Two people lift a washing robot of up to 45 kg by one grip on each side, so each grip takes 220 N upward. It stands on an upright side wall, where two M5 threads lie 120 apart on a level line. The track beside the wall has its top 33 mm below that line and reaches 85 mm out, and the grip may not stand out farther than the track. Wet, gloved fingers must fit between grip and wall. The robot lives outdoors, and 400 grips are needed a year.

A bent round bar gives a smooth grip from one piece. I use 15 mm 6061, bent soft at a 24 mm radius and then heat treated to T6; the feet are faced and counterbored on the mill, and the handle is powder coated.

The bar's centre stands 46 mm out, which leaves 38.5 mm for fingers and ends at 53.5, well inside the track's edge. The legs lean 30° inward from the feet. A counterbore square to the wall therefore breaks out of the leg's outer side, and a straight key reaches each screw. With upright legs the bar itself would stand over its screws.

The lean and the bends cost length, though. Four gloved fingers need about 100 mm of straight grip, and on threads 120 apart only 39 would be straight, which takes two fingers. So the handle's screws stand 185 apart, which leaves 185 − 53.1 − 27.7 = 104 mm. I ask the wall's designer to set the handle's two threads 185 apart about the same middle, and to keep the old front thread, which also carries the lid's stay inside the wall. The stay gets a button-head M5 screw of its own there. It goes in before the handle, and its head, 2.75 mm high, lies under the front bend, clear of the fingers.

The screw heads seat 6 mm above the wall. Half the load, 110 N at 46 mm, pries on a foot 15 mm high: 110 × 46 / 7.5 = 675 N in each M5 screw, which is light for it.

CAD program (build123d, mm):

```python
"""Handle. Its feet stand on the wall at z = 0, and z points out of the wall; x runs along the level line of the screws, from the middle between them."""

import math
from build123d import *

CLEAR = {3: 3.4, 4: 4.5, 5: 5.5, 6: 6.6, 8: 9, 12: 12.3, 16: 16.3, 32: 32.3}
CBORE_5 = 9.5
HANDLE_D = 15
HANDLE_SPAN = 185  # between the handle's two screws; lean and bends leave 104 of it straight, for four gloved fingers
HANDLE_RISE = 46
HANDLE_LEAN = 30
HANDLE_BEND = 24
HANDLE_SEAT, HANDLE_CBORE = 6, CBORE_5
SIDES = (-1, 1)


def mirrored(half):
    """A line from left to right, from its right half."""
    return [(-a, b) for a, b in half[::-1]] + half


def handle_line(past):
    """The centre line of the handle, run on past its feet."""
    slope = math.tan(math.radians(HANDLE_LEAN))
    return mirrored([(HANDLE_SPAN / 2 - HANDLE_RISE * slope, HANDLE_RISE), (HANDLE_SPAN / 2 + past * slope, -past)])


with BuildPart() as handle:
    with BuildLine(Plane.XZ) as path:
        FilletPolyline(*handle_line(HANDLE_D / 2), radius=HANDLE_BEND)
    with BuildSketch(Plane(path.wire() @ 0, z_dir=path.wire() % 0)):
        Circle(HANDLE_D / 2)
    sweep(path=path.wire())
    split(bisect_by=Plane.XY)
    with Locations(*[(side * HANDLE_SPAN / 2, 0, HANDLE_RISE) for side in SIDES]):
        CounterBoreHole(CLEAR[5] / 2, HANDLE_CBORE / 2, HANDLE_RISE - HANDLE_SEAT)

result = handle.part
```
